This funnel guides hand-scooped sweets, dried food or small parts, in pieces up to 30 mm, into an opened bag. Datum is its outlet, axis vertical. It dips about 37 mm into the bag's mouth; the smallest bag clears a circle of about 59 mm there. A flat arm 5 mm thick carries it, with its lower face 45 mm above the outlet. The arm is cut to fit your outside shape and joined permanently. A suction cup passes close by: up to 57 mm above the outlet, stay within 28 mm of the axis. Above that, 150 mm diameter and 150 mm overall height are free. The operator wants a wide target for both hands, and may lean on the rim's edge with 100 N. Goods touch the inside, which is wiped daily, so no seams or ledges. Quantity: 60 a year.

Two cones do two jobs. The lower one, the spout, is 41 mm outside at the outlet and 48 mm at a height of 56. It enters the 59 mm mouth with room all round, and its 39 mm bore passes 30 mm pieces one at a time. It tapers slightly to help it in, stays clear of the passing cup, and is held by the arm. Above, the wall opens to a 140 mm rim at 127 mm height. It stands about 57 degrees from the horizontal, steep enough for dry goods to slide. A 4 mm radius joins the cones without a ledge.

The funnel fails with a scoopful of 30 mm pieces: they jam at the neck. Goods poured together need a bore of about four times their size, here 120 mm, and the passing cup leaves room for 54 mm at most. Moving the cup wouldn't help either, as the smallest bag's mouth clears only 59 mm. So a wider spout won't cure it, and the brief isn't met for scooped pieces above about 10 mm. The lead engineer has to choose before the funnel is made: either the operator's instructions limit scooping to that size and have larger pieces dropped in singly, which is slower, or larger goods are left out of the machine's range.

At 60 a year a press tool won't pay, and a rolled cone has a seam. Spinning 1 mm stainless 304 over a mandrel gives a seamless inside, and the same steel welds to the arm. The closed end is bored away, and tumbling rounds both edges.

A hand on the rim loads the thin wall hardest at the arm; that is to be tested.

The model, in build123d:

```python
"""Funnel."""

from build123d import *

FUNNEL_T = 1
OUTLET_D, NECK_D, RIM_D, SPOUT_H, FUNNEL_H, NECK_R = 41, 48, 140, 56, 127, 4

with BuildPart() as funnel:
    with BuildSketch(Plane.XZ):
        with BuildLine():
            FilletPolyline((OUTLET_D / 2, 0), (NECK_D / 2, SPOUT_H), (RIM_D / 2, FUNNEL_H), radius=NECK_R)
            offset(amount=FUNNEL_T, side=Side.LEFT)
        make_face()
    revolve(axis=Axis.Z)

result = funnel.part
```
